A control box of about 15 kg hangs in a window cut through a cabinet door of 2 mm sheet. The door needs support above and below the window, and the box needs something to be screwed to.

Datum: the window's lower left corner, on the sheet's inner face. The window is 394 wide and 585 high.

- The box's front flange lies 20 mm behind the sheet. Its M5 screws are at 24 and 370 across, 16 below the window and 16 above it.
- Door gaskets leave room from -42 to 646 across.
- The door is opened daily, indoors.
- One piece below and an identical one above: 80 a year.

The gap from sheet to flange is 20 mm, so a 20 × 20 square tube fills it exactly: one face is welded to the door and the opposite face takes the box. A folded strip could do the same, but the tube is stiff both ways and needs only a saw cut.

Four screws share 15 kg, 37 N each, so thread length decides the wall, not strength. A 2.5 mm wall holds three turns of M5. Two threads are tapped through the rear wall only, 52 and 398 from the left end.

The tube is 643 long. It runs past both sides of the window, to where the sheet is whole, and ends short of the gaskets. S235 welds readily to the door and is coated with it.

The model, in build123d:

```python
"""Door stiffener. The origin is the middle of the tube's left end: for the lower piece, 28 left of the window's corner, 16 below it and 10 behind the sheet. x runs along the tube, y to the rear, z up."""

from build123d import *

def grid(us, vs):
    return [(u, v) for u in us for v in vs]


X = Vector(1, 0, 0)
Y = Vector(0, 1, 0)
Z = Vector(0, 0, 1)
STANDING = (Align.CENTER, Align.CENTER, Align.MIN)
CUT = Mode.SUBTRACT
CONTROL_XS = (1294, 1680)
CONTROL_ZS = (885.5, 1462.5)
CONTROL_W, CONTROL_H = (b - a for a, b in (CONTROL_XS, CONTROL_ZS))
STIFFENER = 20
STIFFENER_XS = (1262, 1905)
CONTROL_SCREWS = grid((20, CONTROL_W - 20), (-20, CONTROL_H + 20))
STIFFENER_WALL, STIFFENER_R, STIFFENER_SCREWS = 2.5, 3, [(CONTROL_XS[0] + u - STIFFENER_XS[0], STIFFENER / 2, 0) for u, v in CONTROL_SCREWS if v < 0]


def toward(point, z_dir, x_dir=None):
    """The place at a point whose z axis looks along z_dir."""
    z_dir = Vector(z_dir)
    return Location(Plane(origin=point, z_dir=z_dir, x_dir=x_dir or (X if abs(z_dir.X) < 1e-6 else Z.cross(z_dir))))


def boss(points, way, d, height, mode=Mode.ADD):
    with Locations(*[toward(point, way) for point in points]):
        Cylinder(d / 2, height, align=STANDING, mode=mode)


def drill(points, way, d, depth):
    boss(points, way, d, depth, CUT)


with BuildPart() as piece:
    with BuildSketch(Plane.YZ):
        RectangleRounded(STIFFENER, STIFFENER, STIFFENER_R)
        RectangleRounded(STIFFENER - 2 * STIFFENER_WALL, STIFFENER - 2 * STIFFENER_WALL, STIFFENER_R - STIFFENER_WALL, mode=CUT)
    extrude(amount=STIFFENER_XS[1] - STIFFENER_XS[0])
    drill(STIFFENER_SCREWS, -Y, 5, 4)

result = piece.part
```
